Inside a toy drone, two brass blades carry the current from a slide-in battery: 7 A in hover, 15 A at full throttle, 18 A on a full cell and 25 A for a tenth of a second. This part holds and insulates them, 200,000 a year. The blades are 1 mm thick, 2.6 wide and 12 long, with a narrowed waist, and stand upright 4 mm apart. Take the point midway between them on the bulkhead's face that is turned away from the battery. The bulkhead is 1.3 mm thick with an opening that starts 3 mm below the point, 8.4 mm wide there and 8.6 at its open top. Two vertical channels on that face, 14.2 mm apart across their bottoms and 2.2 mm wide, take the part from above. The floor is 11.3 mm below the point, and a circuit board comes down to 13.2 mm above it. Pushing the battery home loads the blades with several newtons. The mouths of its socket then stand 1.65 mm from that face of the bulkhead and are 5.8 mm deep. Leads are soldered on behind.

Soldering and up to 18 A both heat this piece, so ABS is out. I use nylon with 30 % glass in a flame-retardant grade, injection moulded round the two blades. Their narrowed waists lie inside the plastic and lock them against push and pull, with no clips.

The body is a plate 14 mm wide and 2 mm thick that slides down the channels with 0.1 mm at each edge. The channels' lips take the push of the battery.

A raised pad, 8.2 mm wide and 1 mm high, sits in the bulkhead's opening and supports the blades close to where the socket grips them. They stand 6 mm out of it toward the battery, and 3 mm out of the back for the leads.

Above the blades the plate narrows to a tongue 5 mm wide that ends 0.1 mm under the circuit board. Once the board is screwed down, the block cannot rise, so it needs no screw of its own.

CAD program (build123d, mm):

```python
"""Contact block. Moulded round the two blades. Drawn lying on its face, the battery toward -z, the drone's top toward +y.
The origin is midway between the blades on the plate's face, 0.1 off the bulkhead."""

import math
from build123d import *

DRAFT = 1.0  # degrees
PLAY = 0.1  # between moulded pieces
BOND = 0.05  # here the gap between block and floor
FLOOR_Z = 12.4
HULL_T = 1.3
CONTACT_PITCH = 4
CONTACT_Z = 25
CONTACT_T, CONTACT_W, BLOCK_T, BLOCK_W = 1.0, 2.6, 2, 14
MAIN_AT = (0, 0.5, 38.2)


def tan(degrees):
    return math.tan(math.radians(degrees))


def both(half):
    """A whole outline, anticlockwise, from its +x half."""
    return [*half, *[(-x, y) for x, y in half[::-1] if x]]


def rect(x0, x1, y0, y1):
    return [(x0, y0), (x1, y0), (x1, y1), (x0, y1)]


def inset(points, by):
    """An anticlockwise outline moved inward, by one amount or by one for each edge."""
    by = by if isinstance(by, list) else [by] * len(points)
    ways = [(Vector(*b) - Vector(*a)).normalized() for a, b in zip(points, points[1:] + points[:1])]
    moved = []
    for k, (x, y) in enumerate(points):
        u, v = ways[k - 1], ways[k]
        turn = u.X * v.Y - u.Y * v.X
        moved.append((x + (by[k - 1] * v.X - by[k] * u.X) / turn, y + (by[k - 1] * v.Y - by[k] * u.Y) / turn))
    return moved


def rim(points, z, r=0):
    """An outline at height z, its corners rounded to r."""
    corners = [Vector(x, y, z) for x, y in points]
    if not r:
        return Wire.make_polygon(corners)
    arcs = []
    for before, corner, after in zip(corners[-1:] + corners, corners, corners[1:] + corners[:1]):
        u, v = (before - corner).normalized(), (after - corner).normalized()
        cut = r / tan(u.get_angle(v) / 2)
        arcs.append((corner + u * cut, -u, corner + v * cut))
    return Wire([edge for arc, following in zip(arcs, arcs[1:] + arcs[:1]) for edge in (Edge.make_tangent_arc(*arc), Edge.make_line(arc[2], following[0]))])


def drafted(points, root, tip, lean=DRAFT, r=0):
    """An outline at height root, raised or sunk to tip, narrowing by its draft."""
    narrow = abs(tip - root) * tan(lean)
    return Solid.make_loft([rim(points, root, r), rim(inset(points, narrow), tip, r and max(r - narrow, 0.2))], ruled=True)


def contact_places():
    """The blades, in the block's frame."""
    return [Pos((side * CONTACT_PITCH - CONTACT_T) / 2, 0, 0.3 - HULL_T) * Rot(0, 90, 0) for side in (1, -1)]


def contact_outline():
    """From the solder tail, over the waist that keys it in the block, to the tapered tip."""
    w = CONTACT_W / 2
    half = [(-6, w), (-2.4, w), (-2, w - 0.4), (-1, w - 0.4), (-0.6, w), (5, w), (6, w - 0.5)]
    return [(x, -y) for x, y in half] + half[::-1]


def make_contact():
    with BuildPart() as contact:
        with BuildSketch():
            Polygon(*contact_outline(), align=None)
        extrude(amount=CONTACT_T)
    return contact.part


bottom, top = FLOOR_Z + HULL_T + BOND - CONTACT_Z, MAIN_AT[2] - PLAY - CONTACT_Z
with BuildPart() as block:
    add(drafted(both([(BLOCK_W / 2, bottom), (BLOCK_W / 2, 5), (2.5, 8), (2.5, top)]), 0, BLOCK_T, DRAFT, 0.6))
    add(drafted(rect(-CONTACT_PITCH / 2 - 2.1, CONTACT_PITCH / 2 + 2.1, -2.8, 2.8), 0, 0.3 - HULL_T, DRAFT, 0.6))
    add([place * make_contact() for place in contact_places()], mode=Mode.SUBTRACT)

result = block.part
```
